- Upright that joins the front corner of a mobile robot's welded tube frame to the arm that holds a castor.
- Datum: centre of the post's lower end; heights go up from there.
- Above: the flat underside of a corner of two 20 mm square tubes, at 153 mm, centred on the post.
- Below: a 20 mm wide arm running fore and aft, its top at 0 and its centreline 10 mm inboard.
- Inboard: a 20 mm square cross tube butts against the post, its centre 10 mm up.
- Sheet covers lie against the front and outboard faces of the corner above; nothing may stand proud of them.
- Worst load: 390 N upward from the castor, and 390 N rearward at 112 mm below the datum.
- Outdoors, wet grass.
- 40 a year.

The rearward knock sets the section. At the top joint it has a lever of 153 + 112 = 265 mm, so it bends the post with 390 N × 0.265 m = 103 N m. A 20 × 20 × 2 mm tube has about 0.72 cm³, which gives 143 MPa in S235; its yield of 235 MPa leaves room for the upward load.

The same 20 mm as the corner above also keeps the front and outboard faces flush for the covers, and gives the cross tube a face of its own width to be welded to.

The post is sawn square at both ends to 153 mm; no mitre is needed, since both neighbours are flat. It is then welded in and powder coated with the frame. A 4 mm hole goes through the rear wall, 60 mm up.

The model, in CadQuery:

```python
"""Corner post."""

import cadquery as cq

TUBE, TUBE_WALL, TUBE_R = 20, 2, 3
HALF = TUBE / 2
RAIL_TOP = 348
RAIL_UNDER = RAIL_TOP - TUBE
CASTOR_H = 155
ARM_TOP = CASTOR_H + TUBE


def bar(length, size, r):
    return cq.Workplane("XY").rect(size, size).extrude(length).edges("|Z").fillet(r)


def tube(length, size=TUBE, wall=TUBE_WALL, r=TUBE_R):
    return bar(length, size, r).cut(bar(length, size - 2 * wall, r - wall))


post = tube(RAIL_UNDER - ARM_TOP)
vent = cq.Workplane("YZ", origin=(0, 0, 60)).circle(4 / 2).extrude(HALF)

result = post.cut(vent)
```
